This painted cover keeps hems and fingers off the upper half of a service robot's left front wheel; 60 are needed a year, for indoor use. With x forward and y to the left of the robot's centre, and z from the floor, the wheel is 152 mm across and 56 mm wide, centred at x 215, y 238, z 76, with a hub cap out to y 272 and a Ø39 shaft housing from inboard; the nose cover ends at y 179.7, a laser scanner looks out above z 198, and the cover may reach x 330 and y 300. It stands on a plate whose top is at z 130 and whose edge is at y 172, with Ø4.5 holes at x 142 and 172, y 160, for screws from below, and a hand may rest on it with 30 N above the wheel.

A hollow half drum with a mounting foot suits powder printing: no tool, and the foot grows with the shell. I use PA12, filled and painted.

The drum has a 106 mm radius about a line at z 80, so it tops out at 186 mm, below the scanner's view. Its 2.5 mm wall leaves 31 mm over the wheel, 27 mm inboard of it and 15 mm outside the hub cap. It ends at z 86, and so leaves the wheel's centre free. The outer rim tapers by 8 mm over its last 18 mm, and the edges are rounded.

A Ø46 cut in the inner wall clears the shaft housing. Beside it a foot, 10 mm high and 82 mm long, stands on the plate and has seats for two M4 heat-set inserts.

The hand's load hangs outboard of that foot: 30 N x 57 mm bends the inner wall, 82 x 2.5 mm, to 20 MPa, against about 48 for the nylon. It is a cover, not a step.

CAD program (CadQuery, mm):

```python
"""Left front fender."""

import cadquery as cq

WHEEL_R = 76
AXLE_X = 215
NOSE_Y = 180
FENDER_R, FENDER_Z, FENDER_Y, FENDER_FOOT = 106, 80, 290, 86
CHASSIS_T = 5
CHASSIS_Z = 125
FLOOR_Z = CHASSIS_Z + CHASSIS_T
FENDER_SCREWS = ((142, 160), (172, 160))
INSERT_D, INSERT_L, LUG_TOP = 5, 8, FLOOR_Z + 10


def turned(profile):
    """A profile of (radius, y), revolved about the axle."""
    return (
        cq.Workplane("XY", origin=(AXLE_X, NOSE_Y, FENDER_Z))
        .polyline(profile)
        .close()
        .revolve(360, (0, 0, 0), (0, 1, 0))
    )


def insert_holes(points, z):
    """Seats for heat-set M4 inserts."""
    return (
        cq.Workplane("XY", origin=(0, 0, z))
        .pushPoints(points)
        .circle((INSERT_D - 0.05) / 2)
        .extrude(INSERT_L + 1)
    )


def make_left_front_fender():
    """Screwed from below like all covers of the base; it slides off outward with its wheel."""
    wide = FENDER_Y - NOSE_Y
    outside = turned(
        [(0, 0), (FENDER_R, 0), (FENDER_R, wide - 18), (FENDER_R - 8, wide), (0, wide)]
    ).edges("%CIRCLE").fillet(3)
    inside = turned(
        [
            (0, 2.5),
            (FENDER_R - 2.5, 2.5),
            (FENDER_R - 2.5, wide - 18.5),
            (FENDER_R - 9.6, wide - 2.5),
            (0, wide - 2.5),
        ]
    )
    above_foot = cq.Workplane("XY", origin=(AXLE_X, NOSE_Y, FENDER_FOOT)).box(
        3 * FENDER_R, 3 * FENDER_R, 2 * FENDER_R, centered=(True, True, False)
    )
    axle_hole = cq.Workplane("XZ", origin=(AXLE_X, NOSE_Y, WHEEL_R)).circle(46 / 2).extrude(-3)

    x, y = FENDER_SCREWS[0][0] - 9, FENDER_SCREWS[0][1] - 8
    lug = cq.Workplane("XY", origin=(x, y, FLOOR_Z)).box(
        AXLE_X - x, NOSE_Y + 1 - y, LUG_TOP - FLOOR_Z, centered=False
    )
    return (
        outside.cut(inside)
        .intersect(above_foot)
        .cut(axle_hole)
        .union(lug)
        .cut(insert_holes(FENDER_SCREWS, FLOOR_Z))
    )


result = make_left_front_fender()
```
